An electronics box hangs under the load tray of an outdoor cart, open side down. It needs a cover that keeps splashes from the wheels out and lets condensation go.

All positions are from the middle of the opening. The box measures 154 x 126 mm outside, with 6 mm corner radii and 3 mm walls. Four round posts of 9 mm diameter stand in its corners at 142 x 114 mm, drilled for 2.9 mm tapping screws 9.5 mm long; the holes are 9 mm deep. The receiver's aerial, a 1.2 mm wire, has to hang out 60 mm forward and 42 mm to the right.

The cover carries nothing but itself. It will see sun, rain and spilt waste water, and the workshop takes it off for service. We build a single box.

One lid doesn't pay for a mould, so it is printed, in ASA because that stands sunlight. It lies on its outer face in the printer: the plate is flat and the lip grows upward without supports.

The plate is 3 mm thick and follows the box's outline. Four 3.4 mm holes pass the tapping screws, which then reach 6.5 mm into the posts and don't bottom in their 9 mm holes.

A lip 2 mm high and 2 mm wide runs all round inside the walls and bends round the corner posts. Water thrown at the joint has to climb over it. It has 0.3 mm of play, enough for printed parts to go together by hand.

Two 3 mm drains sit near opposite corners, one toward each end, so most of the water gets out whether the cart tips forward or back. The forward one also lets the aerial out.

The part in FreeCAD (millimetres):

```python
"""Control box lid. Its origin lies in the middle of its outer face, 3 mm below the box's opening; z points up into the box, -x forward and +y to the right."""

import FreeCAD as App
import Part
from FreeCAD import Vector

TAPPING_HOLE = 3.4
BOX_X0 = 318
BOX_Y0 = 4
BOX_L = 154
BOX_W = 126
BOX_WALL = 3
BOX_X = BOX_X0 + BOX_L / 2
BOX_Y = BOX_Y0 + BOX_W / 2
LID_PITCH = (BOX_L - 12, BOX_W - 12)
DRAINS, DRAIN_D, LID_LIP, LID_PLAY = [(335, 109), (455, 25)], 3, 2, 0.3  # the aerial hangs out of the first drain


def in_box(x, y):
    return x - BOX_X, y - BOX_Y


def at_corners(radius, height, z):
    """Four cylinders, one on each of the lid's screws."""
    return [
        Part.makeCylinder(radius, height, Vector(sx * LID_PITCH[0] / 2, sy * LID_PITCH[1] / 2, z))
        for sx in (-1, 1)
        for sy in (-1, 1)
    ]


def box_inside(z, inset):
    """The room between the box's walls and corner posts, made smaller by the inset."""
    length = BOX_L - 2 * (BOX_WALL + inset)
    width = BOX_W - 2 * (BOX_WALL + inset)
    room = Part.makeBox(length, width, LID_LIP, Vector(-length / 2, -width / 2, z))
    return room.cut(at_corners(4.5 + inset, LID_LIP, z))


plate = Part.makeBox(BOX_L, BOX_W, BOX_WALL, Vector(-BOX_L / 2, -BOX_W / 2, 0))
plate = plate.makeFillet(6, [e for e in plate.Edges if abs(e.Length - BOX_WALL) < 1e-4])
holes = at_corners(TAPPING_HOLE / 2, BOX_WALL, 0)
holes += [Part.makeCylinder(DRAIN_D / 2, BOX_WALL, Vector(*in_box(x, y), 0)) for x, y in DRAINS]
plate = plate.cut(holes)

# a lip all round keeps splashes out
lip = box_inside(BOX_WALL, LID_PLAY).cut(box_inside(BOX_WALL, LID_PLAY + LID_LIP))

result = plate.fuse(lip).removeSplitter()
Part.show(result)
```
